Clamped by 189 N between two flat steel rings of 40 mm bore and 72 mm outside, this disc must hold a motor shaft against 2.39 N m without power, at about 110 °C. It slides on a square hub 28 mm across with 4 mm corner radii, and three 5.5 mm posts at 31.8 mm radius bound it outside. Released, the rings leave it only 0.12 mm of float in all, and the held shaft should rock well under a degree; 20,000 are made a year.

Torque grows with radius, so only a band 4 mm wide at the rim rubs. Its outside is 57.4 mm, which clears the posts by 0.35 mm, and its mean radius is 26.7 mm. With a friction of 0.3, two faces hold 189 × 2 × 0.0267 × 0.3 = 3.0 N m. Rubbing right in to the rings' bore would give about 2.8 N m. The rest of each face is relieved by 0.2 mm.

A phenolic friction compound, pressed hot, bears the heat. Pressing alone can't hold the even thickness that a 0.12 mm float needs, so both faces are machined to 2.8 mm.

The square hole is broached to 28.12 mm, since its play sets most of how far the shaft rocks: 0.06 mm at a 10 mm lever is 0.34 degrees each way. The ring that moves to release the disc is held from turning by 5.75 mm notches round the posts, and their 0.125 mm of play each way at 31.8 mm adds 0.23 degrees, so the held shaft rocks 0.57 degrees each way. Small chamfers on both sides lead the hub in.

CAD program (CadQuery, mm):

```python
"""Friction disc, finished. Only the band at its rim rubs; a stock above 0 would give the pressed blank, with that much left on the band and in the square hole."""

import cadquery as cq

DISC_D, DISC_T, DISC_BAND, DISC_RELIEF = 57.4, 2.8, 4, 0.2
HUB_AF = 28
HUB_R = 4
HUB_PLAY = 0.12

stock = 0

rim, band_in = DISC_D / 2, DISC_D / 2 - DISC_BAND
front = [(0, DISC_RELIEF), (band_in - DISC_RELIEF, DISC_RELIEF), (band_in + stock, -stock), (rim, -stock)]

hole_af = HUB_AF + HUB_PLAY - 2 * stock
disc_hole = (
    cq.Workplane("XY")
    .box(hole_af, hole_af, DISC_T, centered=(True, True, False))
    .edges("|Z")
    .fillet(HUB_R - stock)
)

disc = (
    cq.Workplane("XZ")
    .polyline([*front, *[(r, DISC_T - z) for r, z in front[::-1]]])
    .close()
    .revolve(360, (0, 0, 0), (0, 1, 0))
    .cut(disc_hole)
)

# lead-ins for the hub
reach = HUB_AF / 2 + 1
disc = (
    disc.edges("not |Z")
    .edges(cq.selectors.BoxSelector((-reach, -reach, 0), (reach, reach, DISC_T), boundingbox=True))
    .chamfer(0.3 + stock)
)

result = disc
```
